This bulkhead closes the front of a survey drone's fuselage and carries its removable nose cone. 150 are needed a year. Sizes are in mm: x from the centreline, z from the ground.

- The polycarbonate shell round it is 274 wide inside, widest at z 380, and reaches from z 217 to 465.
- A 4 mm floor at z 270 and a 3 mm sensor shelf at z 278 each end in a central tab 40 wide.
- Two M4 screws hold the cone, at x ±56, z 440.
- A hatch begins just behind. Its seal reaches 3 under the shell's outer face, out to x ±114. Its central hook, 24 wide, reaches 6 under that face and tilts in.
- Sensor leads pass near x 0 at z 414 to 426.
- Cooling air arrives from two 14 mm inlets at x ±42, z 250.
- The cone and sensors pull about 20 N at 3.8 g. Damp air, −20 to 50 °C.

The load is only 20 N, so the frame's real work is to hold the shell's shape and locate its neighbours. Flat 4 mm plywood does that. It's light, its edge gives the shell a 4 mm glue land, and the laser cuts every opening in one pass. Varnish keeps out the damp.

- The outline lies 0.15 mm inside the shell at the front face, for glue. The shell widens aft and the edge is cut square, so at the rear face the gap is about 0.5 mm at the sides and 0.9 mm at the belly. The glue must be a thickened one that fills it.
- The floor and shelf tabs enter slots with 0.1 mm of play all round. The slots lie 4.3 mm apart.
- The top edge is lowered across the seal. A 30 mm wide notch, 11 mm under the shell's outer face, gives the hook 5 mm to tilt.
- Leads use an 80 × 32 mm window, and cooling air a 96 × 22 mm one in line with both inlets.
- A 164 × 84 mm opening in the middle saves weight.
- The cone's screws pass through 4.5 mm holes beside the upper window, where the wood is whole.

The part in CadQuery (millimetres):

```python
"""Nose frame, drawn flat about the XY plane: the finished plate's y is the height z above the ground."""

import math
import cadquery as cq

BOND = 0.15  # glue line between a skin and what it lies on
FRAME = 4
HULL = [(13, 0, 335, 335, 335, 2.1, 2.1), (70, 95, 280, 407, 350, 2.5, 2.3), (120, 120, 248, 434, 366, 2.9, 2.5),
        (196, 137, 218, 463, 380, 3.3, 2.7), (350, 145, 200, 494, 380, 3.5, 2.7), (540, 144, 193, 504, 380, 4.1, 2.7),
        (750, 139, 190, 502, 380, 4.1, 2.7), (930, 133, 198, 491, 380, 3.5, 2.7), (1080, 124, 228, 483, 380, 3.3, 2.7),
        (1300, 98, 306, 482, 380, 2.8, 2.4), (1480, 66, 346, 473, 402, 2.4, 2.2), (1600, 46, 371, 461, 414, 2.1, 2.1),
        (1700, 33, 385, 451, 418, 2, 2)]
HULL_WALL = 1.4
DRAFT = 0.04
HATCH_HALF = 110
SEAL_FOOT = 3.9
SEAL_DROP = 3
FLOOR_Z = 270
FRAME_Y = 210
NOSE_SCREWS = [(56, 440), (-56, 440)]


def faired(rows, u, scale=float):
    """The row at u, on curves that pass through the given rows and never overshoot them."""
    us, u = [scale(r[0]) for r in rows], scale(u)
    k = min(max(sum(v <= u for v in us) - 1, 0), len(rows) - 2)
    rate = lambda i: [(b - a) / (us[i + 1] - us[i]) for a, b in zip(rows[i][1:], rows[i + 1][1:])]
    slope = lambda i: rate(0) if i == 0 else rate(i - 1) if i == len(rows) - 1 else [2 * p * q / (p + q) if p * q > 0 else 0 for p, q in zip(rate(i - 1), rate(i))]
    h = us[k + 1] - us[k]
    t = (u - us[k]) / h
    return [(1 + 2 * t) * (1 - t) ** 2 * a + t * (1 - t) ** 2 * h * p + t * t * (3 - 2 * t) * b + t * t * (t - 1) * h * q
            for a, b, p, q in zip(rows[k][1:], rows[k + 1][1:], slope(k), slope(k + 1))]


def spread(a, b, count):
    return [a + (b - a) * k / (count - 1) for k in range(count)]


def hull_row(y):
    return faired(HULL, y, lambda v: math.sqrt(v - HULL[0][0]))


def oval(y, angle, inset=0.0):
    """A point (x, z) of the hull's section at y, the angle counted from +x upward, inset square to the surface."""
    def at(y, angle):
        half, low, high, mid, above, below = hull_row(y)
        c, s = math.cos(math.radians(angle)), math.sin(math.radians(angle))
        tall, n = (high - mid, above) if s > 0 else (mid - low, below)
        r = (abs(c) ** n + abs(s) ** n) ** (-1 / n)
        return (half - DRAFT * tall * r * abs(s)) * r * c, mid + tall * r * s
    x, z = at(y, angle)
    if inset:
        (x0, z0), (x1, z1), (xa, za) = at(y, angle - 0.1), at(y, angle + 0.1), at(y + 0.01, angle)
        nx, nz = (v / math.hypot(x1 - x0, z1 - z0) for v in (z1 - z0, x0 - x1))
        inset *= math.hypot(1, ((xa - x) * nx + (za - z) * nz) / 0.01)
        x, z = x - nx * inset, z - nz * inset
    return x, z


def oval_outline(ys, inset, start=-63, end=297, count=48):
    """The closed outline (x, z) of a flat frame that clears the hull at both of its faces."""
    mid = hull_row(ys[0])[3]
    return [min((oval(y, a, inset) for y in ys), key=lambda p: math.hypot(p[0], p[1] - mid))
            for a in spread(start, end, count + 1)[:-1]]


def solve(f, a, b):
    for _ in range(32):
        a, b = ((a + b) / 2, b) if (f((a + b) / 2) > 0) == (f(a) > 0) else (a, (a + b) / 2)
    return a


def hull_height(x, y, inset=0.0):
    return oval(y, solve(lambda a: oval(y, a, inset)[0] - abs(x), 0, 91), inset)[1]


def oblong(x, y, radius=0):
    """A cutter for a rectangular window, with its corner radius."""
    (x0, x1), (y0, y1) = x, y
    block = cq.Workplane("XY").box(x1 - x0, y1 - y0, 2 * FRAME).translate(((x0 + x1) / 2, (y0 + y1) / 2, 0))
    return block.edges("|Z").fillet(radius) if radius else block


def seal_notch():
    """Lowers a frame under the seal of a hatch."""
    half = HATCH_HALF + SEAL_FOOT + 0.1
    edge = [(x, min(hull_height(x, FRAME_Y + s * FRAME / 2, SEAL_DROP + BOND) for s in (-1, 1))) for x in spread(-half, half, 23)]
    return (
        cq.Workplane("XY")
        .spline(edge, parameters=list(range(len(edge))))
        .lineTo(half, 600)
        .lineTo(-half, 600)
        .close()
        .extrude(FRAME, both=True)
    )


NOSE_SHELF_Z = 278

outline = oval_outline((FRAME_Y - FRAME / 2, FRAME_Y + FRAME / 2), HULL_WALL + BOND)
screw_holes = cq.Workplane("XY").pushPoints(NOSE_SCREWS).circle(4.5 / 2).extrude(FRAME, both=True)

result = (
    cq.Workplane("XY")
    .spline(outline, periodic=True, parameters=list(range(len(outline) + 1)), makeWire=True)
    .extrude(FRAME / 2, both=True)
    .cut(oblong((-82, 82), (296, 380), 14))
    .cut(oblong((-40, 40), (408, 440), 12))
    .cut(oblong((-48, 48), (238, 260), 8))
    .cut(oblong((-20.1, 20.1), (FLOOR_Z - 2.1, FLOOR_Z + 2.1)))
    .cut(oblong((-20.1, 20.1), (NOSE_SHELF_Z - 1.6, NOSE_SHELF_Z + 1.6)))
    .cut(oblong((-15, 15), (hull_height(0, FRAME_Y) - 11, 600)))
    .cut(seal_notch())
    .cut(screw_holes)
)
```
